A compass bowl of 8.7 kg pitches inside this ring, and the ring rolls in the box, on two axes that cross at right angles in one plane; 300 are needed a year. From the crossing point, the bowl sweeps a radius of 116 mm but reaches only 105 mm along its own axis, where two M10 x 1 journals are screwed in from outside and locked from below by M4 x 8 set screws at 118.5 mm. On the other axis, soldered journals with 6 mm spigots and 9 mm collars seat at 124.5 mm, facing bearing blocks at 127 mm. Slamming reaches 2 g in any direction, the air is salt, and no magnetic metal is allowed.

The room between bowl and blocks sets the ring: 125 mm outside radius leaves 2 mm to the blocks, and about 119 mm inside leaves 3 mm for the bowl. The section is 5.5 x 25 mm.

The worst load is 2 g towards one block: bowl and ring put 194 N through a single journal. The moment is about 194 × 122 / 4 = 5,900 N mm, and the section across the spigot hole has 79 mm³, so the stress is 75 MPa. Phosphor bronze yields at nearly twice that as cast, and bears knocks better than brass.

The inside is flattened at 112.5 mm on the bowl's axis. That makes the wall 12.5 mm thick there, enough for the M10 threads and the locking holes beside them.

The ring is sand cast. Its inside stays as cast, with 1 degree of draft and 12 mm blends; the outside and edges are turned. All four journal holes are drilled in one jig, which keeps the axes square. Shallow 10 mm spot faces seat the collars.

The model, in CadQuery:

```python
"""Gimbal ring. It lies as it is cast, with its thicker lower edge up. Tin bronze bears knocks better than brass does."""

import cadquery as cq

RING_R, RING_T, RING_H, RING_FLAT, RING_BLEND, RING_DRAFT = 125, 5.5, 25, 112.5, 12, 1
SPIGOT_D = 6
COLLAR_SPOT = 10
COLLAR_SEAT = 124.5
INNER_THREAD = (10, 1)
LOCK_D = 4
LOCK_X = 118.5

LOCK_PLACES = [(LOCK_X, 0), (-LOCK_X, 0)]


def ring_opening():
    return (
        cq.Sketch()
        .circle(RING_R - RING_T)
        .rect(2 * RING_FLAT, 2 * RING_R, mode="i")
        .vertices()
        .fillet(RING_BLEND)
    )


opening = (
    cq.Workplane("XY", origin=(0, 0, -RING_H / 2))
    .placeSketch(ring_opening())
    .extrude(RING_H, taper=RING_DRAFT)  # the inside stays as cast
)
inner_axis = cq.Workplane("YZ").circle(INNER_THREAD[0] / 2).extrude(RING_R + 1, both=True)

ring = (
    cq.Workplane("XY")
    .cylinder(RING_H, RING_R)
    .cut(opening)
    .cut(inner_axis)
    .copyWorkplane(cq.Workplane("XY", origin=(0, 0, RING_H / 2)))
    .pushPoints(LOCK_PLACES)
    .hole(LOCK_D, RING_H / 2)
)

for plane, y in (("ZX", RING_R), ("XZ", -RING_R)):
    ring = ring.copyWorkplane(cq.Workplane(plane, origin=(0, y, 0))).cboreHole(
        SPIGOT_D, COLLAR_SPOT, RING_R - COLLAR_SEAT, RING_T + 1
    )

result = ring
```
